- Holds 10 L of spray liquid, with air space, under a drone; 300 a year.
- Datum: ground under the centre; x right seen from the front, y aft, z up, in mm.
- Four hangers with M6 studs, 9 long, 172 from centre on the diagonals, seated at z 314. Each pulls 85 N at 3 g.
- Battery tray above: underside z 318, from y -140 to 80.
- Room: 280 from centre between the legs, but for two antennas that hang to z 273 at x ±84 to ±99, y -201, and crossbars at y ±220, z 124; nothing below z 95.
- Outlet: bush with a 20 mm spigot, 4 long, at the lowest point.
- Filler: screw cap up to 93 mm across, reachable from the front.
- Hung underneath: pump, M4 on 60 × 42, at (0, 132, 232); flow meter, two M3 36 apart along y, at (-86, 132, 232); controller, two M3 36 apart square to the radius, at (-123, -96, 219); cable clip, M3, at (-47, 67, 152).
- Level sensor: M3 on top at (-105, -141).
- It must drain fully. Pesticides, sun.

A closed 10 L vessel at 300 a year suits rotational moulding in HDPE: one cheap mould, no core, and good resistance to sprays. Plain HDPE turns brittle in the sun, so the grade must be UV-stabilised. The wall is 2.2 mm and the sides have 2° of draft.

A cylinder 394 mm across runs into a cone at about 35°, which drains to a small sump with a 20 mm hole. It holds about 13 L to the brim. The filler neck stands at the front edge, clear of the battery tray, with its thread moulded on; only its 66 mm opening is cut.

The hangers' M6 inserts are moulded in. Four flutes bring the side wall close to them, and each boss is bridged to its flute, so the load goes into the wall and not only the roof. Two grooves, 268 mm long, stiffen the roof.

A flat at the rear seats pump and flow meter; a recess and a pad seat controller and clip. The ten smaller pockets are blind, so no screw can leak.

So that the tank drains, the flat, the neck's foot, the two seats and the sump's floor all fall 3° towards the outlet. The flat measures about 180 cm² inside, so if it were level, each millimetre of liquid left on it would be 18 mL; the sump's floor has another 15 cm² or so. Pump, flow meter, controller and clip hang 3° out of level, which they can. Their nine pockets are square to the seats, so the mould's pegs for them must be drawn before it opens. Only a ring 3.5 mm wide round the outlet, where the bush's flange is welded on, and the last millimetre before the neck's edge stay level.

The outlet bush must change too. A spigot 4 long stands 1.8 mm above the sump's floor, and the slots of the strainer inside it start 2.8 mm above, which holds back nearly 5 mL. The bush's designer is asked for a spigot 2 long and a flange 9 thick instead of 6, so that the elbow and strainer screwed into it sit low enough as well. With that bush, only a film stays in the tank, and about 0.1 mL in the bush, round the strainer's foot.

The part in build123d (millimetres):

```python
"""Tank."""

from functools import cache
from math import cos, radians, sin, tan
from build123d import *

ARM_ANGLES = (225, 315, 45, 135)
TANK_R, TANK_TOP, TANK_RIM, TANK_WALL, TANK_DRAFT = 197, 314, 10, 2.2, 2
TANK_PARTING = TANK_TOP - TANK_RIM
FALL = 3  # degrees, of seats and floors towards the sump, so that they hold no liquid back
CONE_TOP, CONE_KNEE, SUMP_R, SUMP_TOP, SUMP_Z, TANK_EDGE = 238, 22, 31, 122, 108, 6
NECK_Y, NECK_D, NECK_Z, NECK_TOP, NECK_ROOT = -202, 76, 250, 329, 2.5
NECK_BORE, FINISH_D, FINISH_L = 66, 73.6, 11.5  # the neck's threaded end, under the cap
NECK_PITCH = 4
THREAD_TURNS = 1.25
THREAD_DROP = 2.5
THREAD_CREST = 0.8
THREAD_FLANK = 30
FLUTE_R, FLUTE_DEPTH, FLUTE_ROUND = 30, 15, 3
WEB_R, WEB_W, WEB_H = 179, 11, 14  # the melt bridges from each hanger's boss to its flute, whose wall takes the load in shear: 2 MPa when full
BEAD_X, BEAD_L, BEAD_R, BEAD_DEPTH = 55, 280, 20, 5
SHELF_Y, SHELF_Z = 95, 232  # the flat for the pump
SEAT_ANGLE, SEAT_R, SEAT_Z, SEAT_SIZE, SEAT_SCREWS = 218, 156, 219, (28, 58), 36  # the recess for the foot of the pump's controller
CLIP_ANGLE, CLIP_R, CLIP_Z, CLIP_PAD = 125, 82, 152, (30, 26)  # the seat of the clip that holds the pump's lead
HANGER_R = 172
SENSOR_ANGLE, SENSOR_R = 233.5, 176
PUMP_Y = 132
PUMP_SCREWS = (60, 42)
METER_AT = (-86, PUMP_Y)
METER_SCREWS = 36
INSERT_SIZES = {3: (4.2, 7.5, 6), 4: (5.2, 9.5, 8), 6: (12, 13, 10.5)}  # by thread: the pocket's diameter and depth, and the length of thread
HEAT_SET = {3: (7, 0.6), 4: (8, 0.6)}
INSERT_ROUND, BOSS_ROOT = 1.2, 1.5
OUTLET_HOLE, OUTLET_SEAT = 20, 27  # the seat is level, for the bush's flange


def spot(point, direction=(0, 0, 1)):
    """A place at the point, with z along the direction."""
    return Location(Plane(origin=point, z_dir=direction))


def polar(radius, angle, z=0):
    return Vector(radius * cos(radians(angle)), radius * sin(radians(angle)), z)


def outline(points, plane=Plane.XZ):
    """A closed sketch through the points; a third number rounds that corner."""
    with BuildSketch() as flat:
        with BuildLine():
            Polyline([p[:2] for p in points], close=True)
        make_face()
        for x, y, *radius in points:
            if radius:
                fillet(flat.vertices().sort_by_distance((x, y, 0))[0], radius[0])
    face = flat.face()
    return plane * (face if face.normal_at().Z > 0 else -face)


def drill(start, direction, diameter, depth):
    """A flat-bottomed hole in the piece that is being built."""
    with Locations(spot(start, direction)):
        Cylinder(diameter / 2, depth, align=(Align.CENTER, Align.CENTER, Align.MIN), mode=Mode.SUBTRACT)


UP, DOWN = (0, 0, 1), (0, 0, -1)


def inset_profile(points, inset):
    """A half section about z, from the bottom up, drawn in by the inset on all sides but the axis."""
    chain = [Vector(0, points[0][1]), *(Vector(p[:2]) for p in points), Vector(0, points[-1][1])]
    inward = [Vector(0, 0, 1).cross(b - a).normalized() for a, b in zip(chain, chain[1:])]
    corners = []
    for point, before, after in zip(points, inward, inward[1:]):
        moved = Vector(point[:2]) + (before + after) * (inset / (1 + before.dot(after)))
        corners.append((moved.X, moved.Y, *(radius - inset * (1 if before.cross(after).Z > 0 else -1) for radius in point[2:])))
    return outline([(0, corners[0][1]), *corners, (0, corners[-1][1])])


def on_shelf(x, y, inset=0):
    """A point of the pump's flat, which is at its nominal height under the pump's middle."""
    return Vector(x, y, SHELF_Z + (y - PUMP_Y) * tan(radians(FALL)) + inset / cos(radians(FALL)))


def square_up(angle):
    """The way up, square to a seat that lies at that angle and falls towards the sump."""
    return polar(-sin(radians(FALL)), angle, cos(radians(FALL)))


def falling(seat, radius, angle, height):
    """A seat that was built level, tilted about its middle to fall towards the sump."""
    return seat.rotate(Axis(polar(radius, angle, height), polar(1, angle - 90)), FALL)


def tank_inserts():
    """Thread, mouth and inward direction of each brass insert."""
    seat, across = polar(SEAT_R, SEAT_ANGLE, SEAT_Z), polar(SEAT_SCREWS / 2, SEAT_ANGLE + 90)
    return (
        [(6, polar(HANGER_R, angle, TANK_TOP), DOWN) for angle in ARM_ANGLES]
        + [(4, on_shelf(sx * PUMP_SCREWS[0] / 2, PUMP_Y + sy * PUMP_SCREWS[1] / 2), square_up(90)) for sx in (1, -1) for sy in (1, -1)]
        + [(3, on_shelf(METER_AT[0], METER_AT[1] + side * METER_SCREWS / 2), square_up(90)) for side in (1, -1)]
        + [(3, seat + across * side, square_up(SEAT_ANGLE)) for side in (1, -1)]
        + [(3, polar(SENSOR_R, SENSOR_ANGLE, TANK_TOP), DOWN), (3, polar(CLIP_R, CLIP_ANGLE, CLIP_Z), square_up(CLIP_ANGLE))]
    )


def tank_pad(radius, angle, height, size, inset):
    """A seat under the cone."""
    with BuildPart() as pad:
        with BuildSketch(Plane(polar(radius, angle, height + inset), x_dir=polar(1, angle))):
            RectangleRounded(size[0] - 2 * inset, size[1] - 2 * inset, TANK_EDGE + 2 - inset)
        extrude(amount=30, taper=-10)
        fillet(pad.edges().group_by(Axis.Z)[0], TANK_EDGE - 1 - inset)
    return falling(pad.part, radius, angle, height)


def tank_recess(inset):
    """A seat in the cone."""
    with BuildPart() as recess:
        with BuildSketch(Plane(polar(SEAT_R, SEAT_ANGLE, SEAT_Z + inset), x_dir=polar(1, SEAT_ANGLE))):
            with Locations((-SEAT_SIZE[0] / 2 - inset, 0)):
                RectangleRounded(2 * SEAT_SIZE[0], SEAT_SIZE[1] + 2 * inset, TANK_EDGE + 2 + inset, align=(Align.MIN, Align.CENTER))
        extrude(amount=30, dir=DOWN, taper=-10)
        fillet(recess.edges().group_by(Axis.Z)[-1], TANK_EDGE - 2 + inset)
    return falling(recess.part, SEAT_R, SEAT_ANGLE, SEAT_Z)


def tank_boss(radius, depth, inset):
    """An insert's peg or, with an inset, the boss that covers it; its root is blended into the wall."""
    root = [(radius + inset, -1), (radius + inset, inset), (radius, inset, BOSS_ROOT)] if inset else [(radius, -1)]
    return Solid.revolve(outline([(0, -1), *root, (radius, depth, INSERT_ROUND + inset), (0, depth)]), 360, Axis.Z)


def moulded_thread(root, crest, top):
    """A ridge about z that winds down from the height of its upper end; the radii are those of the wall and of the ridge's crest."""
    foot = root + (0.4 if root > crest else -0.4)
    half, bottom = THREAD_CREST / 2 + abs(crest - foot) * tan(radians(THREAD_FLANK)), top - THREAD_TURNS * NECK_PITCH
    ridge = outline([(foot, bottom - half), (crest, bottom - THREAD_CREST / 2), (crest, bottom + THREAD_CREST / 2), (foot, bottom + half)])
    with BuildPart() as thread:
        sweep(ridge, Edge.make_helix(NECK_PITCH, top - bottom, root, center=(0, 0, bottom)), is_frenet=True)
    return thread.part


@cache
def tank_form(inset=0):
    """The tank as a solid; with an inset, the room inside."""
    draft = tan(radians(TANK_DRAFT))
    drop, step = (TANK_PARTING - CONE_TOP) * draft, NECK_TOP - FINISH_L
    body = [(SUMP_R - 2, SUMP_Z, TANK_EDGE), (SUMP_R, SUMP_TOP, TANK_EDGE), (TANK_R - drop, CONE_TOP, CONE_KNEE), (TANK_R + TANK_RIM * draft, TANK_TOP, TANK_RIM)]
    neck = [(NECK_D / 2 - 2, NECK_Z, TANK_RIM), (NECK_D / 2, TANK_PARTING - 4), (NECK_D / 2, step - 2), (FINISH_D / 2, step), (FINISH_D / 2, NECK_TOP)]
    flute = [(0, CONE_TOP - 30), *[(FLUTE_R + inset + abs(z - TANK_PARTING + 2) * draft, z) for z in (CONE_TOP - 30, TANK_PARTING - 2, TANK_TOP + 5)], (0, TANK_TOP + 5)]
    wall, lean = SHELF_Y - inset, 100 * tan(radians(5))
    with BuildPart() as form:
        revolve(inset_profile(body, inset))
        with Locations((0, NECK_Y)):
            add(Solid.revolve(inset_profile(neck, inset), 360, Axis.Z).rotate(Axis.Z, 90))
        fillet(form.edges(Select.NEW), NECK_ROOT + inset)
        with PolarLocations(TANK_R + FLUTE_R - FLUTE_DEPTH, 4, ARM_ANGLES[0]):
            add(Solid.revolve(outline(flute), 360, Axis.Z), mode=Mode.SUBTRACT)
        fillet(form.edges(Select.NEW), FLUTE_ROUND - inset)
        add(tank_recess(inset), mode=Mode.SUBTRACT)
        add(tank_pad(CLIP_R, CLIP_ANGLE, CLIP_Z, CLIP_PAD, inset))
        for side in (1, -1):  # beads that stiffen the top
            with Locations(spot((side * BEAD_X, 0, TANK_TOP + BEAD_R - BEAD_DEPTH), (0, 1, 0))):
                reach, radius = BEAD_L / 2 + inset, BEAD_R + inset
                add(Solid.revolve(outline([(0, -reach), (radius, -reach, radius - 1), (radius, reach, radius - 1), (0, reach)]), 360, Axis.Z), mode=Mode.SUBTRACT)
        for start, height in ((OUTLET_SEAT / 2, SUMP_Z), (TANK_R + 1.5, NECK_Z)):  # the sump's floor and the neck's foot are cut to fall inwards
            slope = [(start + run, height + run * tan(radians(FALL)) + inset / cos(radians(FALL))) for run in (-0.5, 50)]
            add(Solid.revolve(outline([*slope, (start + 50, height - 10), (start - 0.5, height - 10)]), 360, Axis.Z), mode=Mode.SUBTRACT)
        low, high = (on_shelf(0, y, inset).Z for y in (wall, TANK_R + 10))
        shelf = [(wall, low, TANK_EDGE + inset), (TANK_R + 10, high), (TANK_R + 10, low - 100), (wall - lean, low - 100)]
        extrude(outline(shelf, Plane.YZ), TANK_R, both=True, mode=Mode.SUBTRACT)
        for thread, mouth, way in tank_inserts():  # the full wall closes over each pocket
            with Locations(spot(mouth, way)):
                add(tank_boss(INSERT_SIZES[thread][0] / 2 + inset, INSERT_SIZES[thread][1] + inset, inset), mode=Mode.SUBTRACT)
            if thread in HEAT_SET and not inset:
                drill(mouth, way, *HEAT_SET[thread])
        if inset:
            with Locations([spot(polar(WEB_R, angle, TANK_TOP), DOWN) for angle in ARM_ANGLES]):
                add(tank_boss(WEB_W / 2, WEB_H, inset), mode=Mode.SUBTRACT)
        else:
            with Locations((0, NECK_Y)):
                add(moulded_thread(FINISH_D / 2, NECK_D / 2, NECK_TOP - THREAD_DROP))
    return form.part


with BuildPart() as tank:
    add(tank_form())
    add(tank_form(TANK_WALL), mode=Mode.SUBTRACT)
    drill((0, NECK_Y, NECK_TOP), DOWN, NECK_BORE, 2 * TANK_WALL)
    drill((0, 0, SUMP_Z), UP, OUTLET_HOLE, 2 * TANK_WALL)

result = tank.part
```
